The last reducer of a robot's wrist stands partly outside the wrist body. It needs a cover that also clamps it, and a smooth face for a dust seal. Datum: the front face of the reducer's fixed ring, forwards positive. The reducer's turning output, Ø36, stands 3 mm in front of it.

- Reducer: fixed ring Ø55, 14 mm of it exposed between the datum and the wrist body's front face at -14. The body is about 60 mm wide there.
- Four M3 screws on Ø49 come from the front, through the reducer into the body.
- A tool flange of Ø40 turns in the middle.
- The seal turns with the flange. Its lip runs at Ø41.4 to 42.6 on a plane at 7 mm, and its body reaches out to Ø46 from 1 mm in front of that plane.
- The clamping force must go through the reducer, not the body.
- Dust, oil mist, occasional knocks from the work.
- 450 a year.

The nose is a cap with a hole, all of it concentric, so it is turned from 6061 bar, in two chuckings. The screw holes follow on the mill, and paint comes last. The inside, the counterbores and the seal's land are masked: the skirt has only 0.05 mm of play all round on the ring, which a coat of paint would fill, paint under clamped faces lets the screws slacken, and the lip would wear it off.

Its front wall is 7 mm thick, which puts the outer face on the seal's plane. The 41 mm hole clears the turning flange by 0.5 mm all round. The seal's lip needs a land from there out to 42.6 mm, and the screws' counterbores leave one up to 43 mm. They are 6 mm wide and 3.2 mm deep, so the M3 heads lie below the plane and the seal's body passes over them.

A skirt runs back over the exposed ring with a wall of about 2.5 mm and an outside of 60 mm, close to the body's. It stops 13.5 mm behind the datum, so 0.5 mm of air remains before the wrist body. That gap makes sure that the screws press on the reducer. The front edge has a 2 mm chamfer against knocks.

The model, in FreeCAD:

```python
"""Wrist nose."""

import math
import FreeCAD as App
import Part
from FreeCAD import Vector

LEAD = 0.5
WRIST_FRONT = -46
NOSE_D = 60
NOSE_FRONT = -67
TWIST_SEAT = -31
FLANGE_D = 40
WRIST_GEAR_D, WRIST_GEAR_RING_H, WRIST_GEAR_PCD = 55, 22, 49
TWIST_FLANGE_T = 7


def polar(r, angle):
    return r * math.cos(math.radians(angle)), r * math.sin(math.radians(angle))


def circle(pcd, count, start=0):
    return [polar(pcd / 2, start + 360 * k / count) for k in range(count)]


def turned(profile):
    """The solid of an (r, z) profile."""
    points = [Vector(r, 0, z) for r, z in profile]
    face = Part.Face(Part.makePolygon([*points, points[0]]))
    return face.revolve(Vector(0, 0, 0), Vector(0, 0, 1), 360)


TWIST_POINTS = circle(WRIST_GEAR_PCD, 4, 45)
TWIST_GEAR_Y = TWIST_SEAT - TWIST_FLANGE_T
NOSE_T = TWIST_GEAR_Y - WRIST_GEAR_RING_H - NOSE_FRONT
NOSE_SKIRT = WRIST_GEAR_RING_H - TWIST_GEAR_Y + WRIST_FRONT - 0.5
NOSE_PROFILE = [
    (WRIST_GEAR_D / 2 + LEAD, -NOSE_SKIRT),
    (NOSE_D / 2, -NOSE_SKIRT),
    (NOSE_D / 2, NOSE_T - 2),
    (NOSE_D / 2 - 2, NOSE_T),
    (FLANGE_D / 2 + 0.5, NOSE_T),
    (FLANGE_D / 2 + 0.5, 0),
    (WRIST_GEAR_D / 2 + 0.05, 0),
    (WRIST_GEAR_D / 2 + 0.05, LEAD - NOSE_SKIRT),
]

part = turned(NOSE_PROFILE)
for x, y in TWIST_POINTS:
    part = part.cut(Part.makeCylinder(3.4 / 2, NOSE_T + 1, Vector(x, y, -0.5)))
    # the heads lie under the face that the seal runs on
    part = part.cut(Part.makeCylinder(6 / 2, 3.2 + 0.5, Vector(x, y, NOSE_T - 3.2)))

result = part
Part.show(result)
```
